- One of four feet that carry a rover's equipment deck and mast above its body.
- Below: a flat bracket top, 40 mm long and 8 mm thick, with two 5.5 mm holes 20 mm apart along it.
- Above: the underside of a slotted deck rail, 20 mm wide, 36 mm higher. It runs the same way as the two holes, and its slot takes M5 nuts.
- In a knock each foot sees about 250 N up or down and 90 N sideways.
- The deck must come off without disturbing the bracket.
- Outdoors, in dust and rain. Four are needed each year.

Slotted 20 × 40 mm profile matches both neighbours: it is as wide as the rail, and its two cores are 20 mm apart like the bracket's holes. A sawn 36 mm length is then nearly the finished part, already anodised.

Only the foot is tapped, M5 and 16 mm deep in each core. Screws 20 mm long through the 8 mm bracket get 12 mm of thread. Two of them, 20 mm apart, also stop the post from turning.

The top stays plain. A standard angle bracket joins the slot in the post's narrow side to the slot under the rail, so the deck comes off from outside while the post stays on its bracket. At 250 N the profile itself is barely loaded.

CAD program (build123d, mm):

```python
"""Post."""

from build123d import *

CELL, PROFILE_R, CORE_D, CORE_TAP = 20, 1.5, 4.2, 16
SLOT_W, SLOT_LIP, SLOT_ROOM, SLOT_DEPTH, SLOT_FLOOR = 6, 1.6, 11.8, 6, 5.8
POST_L = 36
DOWN = (Align.CENTER, Align.CENTER, Align.MAX)
Z = Vector(0, 0, 1)
SIDES = (-1, 1)


def frame(origin, z_dir, x_dir=None):
    return Plane(origin, x_dir=x_dir, z_dir=z_dir).location


def holes(d, points, out=Z, depth=None):
    """Holes that enter against out: blind with a depth, else right through."""
    with Locations(*[frame(p, out) for p in points]):
        Cylinder(d / 2, depth, align=DOWN, mode=Mode.SUBTRACT) if depth else Hole(d / 2)


def cores(cells):
    return [((k - (cells - 1) / 2) * CELL, 0) for k in range(cells)]


def profile_section(cells):
    """Slotted profile, one cell or two along x."""
    flank = (SLOT_ROOM - SLOT_FLOOR) / 2
    half = [(SLOT_FLOOR / 2, -SLOT_DEPTH), (SLOT_ROOM / 2, flank - SLOT_DEPTH), (SLOT_ROOM / 2, -SLOT_LIP), (SLOT_W / 2, -SLOT_LIP), (SLOT_W / 2, 0)]
    faces = [Location((x, side * CELL / 2), 90 - side * 90) for x, _ in cores(cells) for side in SIDES] + [Location((side * cells * CELL / 2, 0), -side * 90) for side in SIDES]
    with BuildSketch() as section:
        RectangleRounded(cells * CELL, CELL, PROFILE_R)
        with Locations(*faces):
            Polygon(*half, *[(-x, y) for x, y in half[::-1]], align=None, mode=Mode.SUBTRACT)
        with Locations(*cores(cells)):
            Circle(CORE_D / 2, mode=Mode.SUBTRACT)
        if cells == 2:
            neck = (CELL - SLOT_ROOM) / 2 - SLOT_LIP
            quarter = [(SLOT_DEPTH, SLOT_FLOOR / 2), (neck, SLOT_FLOOR / 2 + SLOT_DEPTH - neck), (neck, CELL / 2 - SLOT_LIP)]
            upper = quarter + [(-x, y) for x, y in quarter[::-1]]
            Polygon(*upper, *[(-x, -y) for x, y in upper], align=None, mode=Mode.SUBTRACT)
    return section.sketch


def tap_cores(cells, length, ends=SIDES):
    for end in ends:
        holes(5, [(x, y, end * length / 2) for x, y in cores(cells)], Z * end, CORE_TAP)


with BuildPart() as post:
    extrude(profile_section(2), POST_L / 2, both=True)
    tap_cores(2, POST_L, (-1,))

result = post.part
```
